At each end of its stroke, a 16 mm air piston arrives at about 150 mm/s and must be stopped softly, then held with 106 N at full pressure. The stop sits in the cylinder cover, in a recess 12.5 mm wide and 2 mm deep with a 13.5 mm groove in its last 1 mm, and has to stand 1 mm proud. An 8 mm rod slides through its middle. The piston's flat face is 13.4 mm wide, and air must reach it at once when the stroke reverses. Grease and -20 to 70 °C are to be expected. It should go in by hand and stay in; 12,000 a year.

TPU is tough, takes grease and can be moulded with its own fastening. The ring is 3 mm thick: 2 mm in the recess and 1 mm proud. A bead at the back, 13.3 mm wide and 0.8 mm high, squeezes through the 12.5 mm mouth and opens into the groove, so neither glue nor a screw is needed.

The 8.8 mm bore clears the rod by 0.4 mm all round. With a 12.4 mm outside diameter, about 49 mm² touches the piston, so the holding pressure is 106 / 49 = 2.2 MPa.

A plain ring would seal against the piston and keep the air from its middle. Four slots across the face, 1.5 mm wide and 0.5 mm deep, let it through. The mould parts at the flat back, where the bead is widest, so the ring needs no side slides.

The part in FreeCAD (millimetres):

```python
"""Bumper."""

import FreeCAD as App
import Part
from FreeCAD import Vector

BUMPER_D = 12.4
BUMPER_BORE = 8.8
BUMPER_T = 3
BUMPER_SLOT_W, BUMPER_SLOT_DEPTH = 1.5, 0.5
BEAD_D = 13.3
BEAD_H = 0.8

bumper = Part.makeCylinder(BUMPER_D / 2, BUMPER_T)
bumper = bumper.fuse(Part.makeCylinder(BEAD_D / 2, BEAD_H)).removeSplitter()
bumper = bumper.cut(Part.makeCylinder(BUMPER_BORE / 2, BUMPER_T + 2, Vector(0, 0, -1)))

# four slots let the air reach the whole piston face
slot = Part.makeBox(
    BUMPER_D / 2,
    BUMPER_SLOT_W,
    2 * BUMPER_SLOT_DEPTH,
    Vector(BUMPER_D / 4, -BUMPER_SLOT_W / 2, BUMPER_T - BUMPER_SLOT_DEPTH),
)
for angle in (45, 135, 225, 315):
    bumper = bumper.cut(slot.rotated(Vector(0, 0, 0), Vector(0, 0, 1), angle))

result = bumper
Part.show(result)
```
